- Needed: 25 a year, one under each bottle shelf.
- Job: keep the shelf's free front edge from sagging near its left end.
- The shelf floor is 2 mm steel sheet with a 25 mm upstand along this edge. The edge runs straight for 508 mm, at 41° to the left wall's normal. Datum: its left end, at the floor's underside; the left wall is 17 mm beyond.
- The shelf is held at its left and rear walls only.
- Load: a full solvent bottle, 55 N, set down up to 230 mm along the edge.
- A robot works in front of the edge, so nothing may project forward of it. Below, 50 mm are free.

Sheet 2 mm thick has almost no stiffness flat, so the edge needs depth below as well as above. A 3 mm plate of S235 stands on edge under the floor, just behind the upstand, and is welded to it.

Bending grows toward the wall, and so does the plate: it is 35 mm deep at the left and tapers over 230 mm. Taken as a cantilever on its own, it would be worst 21 mm from the tip, where it is 6 mm deep: 55 N × 21 mm = 1.2 N m, or 65 MPa. Floor and upstand share that in fact, and carry the bending alone over the last 20 mm to the wall.

The thin end stops at 3 mm depth, because a feather edge would burn away in the weld. The outline is a plain laser cut without bends, and the plate is powder coated with the shelf.

The model, in CadQuery:

```python
"""Shelf gusset.

The origin lies at the floor's underside, 4 mm along the edge from the brief's datum and 5 mm behind the upstand's front face.
x runs along the edge, y back under the floor, z up.
"""

import cadquery as cq

SHELF_GUSSET = (230, 35)
GUSSET_T = 3


def web_plate(length, depth):
    return (
        cq.Workplane("XZ")
        .polyline([(0, 0), (length, 0), (length, -GUSSET_T), (GUSSET_T, -depth), (0, -depth)])
        .close()
        .extrude(-GUSSET_T)
    )


plate = web_plate(*SHELF_GUSSET)

result = plate
```
